A toy drone's 2.4 GHz radio needs an aerial that reaches a handset 30 m away indoors and hides wholly inside the body, under the circuit board. It is soldered into a 0.6 mm hole in the 0.8 mm board; from that hole at the board's top face, the free space runs 9 mm to the right, 9 mm forward and 10 mm down, with a contact spring 1.2 mm to the left and a turning 4 mm shaft, running left to right, whose axis is 3.6 mm behind the hole and 7.7 mm down. It must keep its shape without any support but the joint, and 200,000 are needed a year.

A quarter wave at 2.45 GHz is 30.6 mm, three times the depth available, so the wire has to fold. I use 0.5 mm copper wire, which slips into the 0.6 mm hole, solders directly and is stiff enough to hang free.

It drops first, then runs right, forward and back left, round three sides of a rectangle. The straight runs are 7, 4.4, 4.9 and 5.2 mm, joined by three bends of 1.5 mm radius. Together that is 28.6 mm along the wire, a little under the free-space length, because nearby plastic and the wire's end effect make it act longer. The exact match and the 30 m reach are still to be tested on the finished board.

The fold leads away from the shaft, leaving about 1.3 mm to it, and its last run stops short of the contact spring. One radius for all bends means one tool setting on the wire bender.

The model, in build123d:

```python
"""Antenna. A quarter wave at 2.4 GHz; it starts at the origin and runs down, then round three sides.

The origin is the wire's upper end, on the hole's axis and 0.4 mm above the board's top face.
Z is up, -Y is forward, and +X is right as seen from the drone's front.
"""

from build123d import *

ANTENNA_D = 0.5
ANTENNA_R = 1.5
ANTENNA_RUNS = (7, 4.4, 4.9, 5.2)

r, (drop, along, across, back) = ANTENNA_R, ANTENNA_RUNS
z, x, y = -drop - r, along + 2 * r, -across - 2 * r
with BuildPart() as antenna:
    with BuildLine() as path:
        FilletPolyline((0, 0, 0), (0, 0, z), (x, 0, z), (x, y, z), (x - back - r, y, z), radius=r)
    with BuildSketch():
        Circle(ANTENNA_D / 2)
    sweep(path=path.line)

result = antenna.part
```
